The left end plate of a sweeper's brush unit is pulled off by hand to change the brush. It needs a cover that keeps dirt from its bearing and gives the hand something to grip. Use the brush's axis and the plate's outer face as datum; the floor is 40 mm below the axis. The plate has a 21 mm bearing hole, three screw heads (one at +20, two 17 mm fore and aft at −10), and M4 threads 32 mm fore and aft on the axis. Two 4 mm dowels stand 3 mm out of it, 43.5 mm fore and aft at −11. Thumb screws with 16 mm heads stand 37 mm fore and aft at +34, and fingers must turn them. A sheet-metal tab hangs 33 mm out, from 55 mm behind the axis. A side brush of 100 mm radius turns 140 mm ahead, centred 21 mm inboard of the face, its bristles about 10 mm above the floor. 3,000 a year.

A hollow ABS box, 100 mm long, 46 mm high and 30 mm deep, covers the bearing hole, the lower two screw heads and the dowels' ends, which its walls clear by about 2.5 mm, and is big enough to hold while the plate is drawn off. Its rear end passes 5 mm ahead of the sheet-metal tab.

Its top lies 14 mm above the axis, and the thumb screws' heads begin at 26, so 12 mm stay free for fingers. The side brush reaches to about 42 mm ahead of the axis at this plate. The lower front corner is therefore cut away and stands some 23 mm above the floor there, clear of the bristles.

The box is open toward the plate and has 2 mm walls with 1 degree of draft. Two wells sink the M4 screws to a 2.5 mm floor next to the plate, so short screws do and their heads don't catch the hand.

CAD program (CadQuery, mm):

```python
"""Idler guard. From the brush's axis at the plate's outer face, x points to the rear, y up and z (UP in the code) out from the plate."""

import math
import cadquery as cq

THIN = 2.5
DRAFT = 1
CLEAR = {2: 2.4, 3: 3.4, 4: 4.5, 5: 5.5, 6: 6.6, 10: 10.5}  # clearance holes
ROLLER_Z = 40
HOOD_HALF, HOOD_Y, PLATE_T, GUARD_Y = 50, 193, 3, 226
GUARD_SCREWS, IDLER_GUARD_TOP = [(32, 0), (-32, 0)], 14
UP = cq.Vector(0, 0, 1)
SLOPE = math.tan(math.radians(DRAFT))


def deck_end(top):
    """Outline of a side plate or its guard; the front corner clears the side brush."""
    w, low = HOOD_HALF, 8 - ROLLER_Z
    points = [(w, low), (w, top), (-w, top), (-w, -17), (-39.5, -18), (-32, low)]
    wire = cq.Wire.makePolygon([cq.Vector(x, y, 0) for x, y in points], close=True)
    corners = [v for v in wire.Vertices() if abs(v.X + 39.5) > 0.01]
    return wire.fillet2D(6, corners)


GUARD_H = GUARD_Y - HOOD_Y - PLATE_T


def guard_skin(wall=0):
    """The idler's guard stands along +z; it is low, and leaves the thumb screws free."""
    edge = deck_end(IDLER_GUARD_TOP)
    rings = [
        edge.offset2D(-wall - 0.01 - h * SLOPE)[0].moved(cq.Location(cq.Vector(0, 0, h)))
        for h in (-wall, GUARD_H - wall)
    ]
    skin = cq.Workplane(obj=cq.Solid.makeLoft(rings, True))
    r = 4.5 + wall
    for x, y in GUARD_SCREWS:
        well = cq.Solid.makeCone(r, r + GUARD_H * SLOPE, GUARD_H, cq.Vector(x, y, THIN - wall), UP)
        skin = skin.cut(cq.Workplane(obj=well))
    return skin


bosses = cq.Workplane("XY").pushPoints(GUARD_SCREWS).circle(13 / 2).extrude(1)
bores = cq.Workplane("XY").pushPoints(GUARD_SCREWS).circle(CLEAR[4] / 2).extrude(THIN, both=True)

cover = guard_skin().cut(guard_skin(2)).union(bosses).cut(bores)

result = cover
```
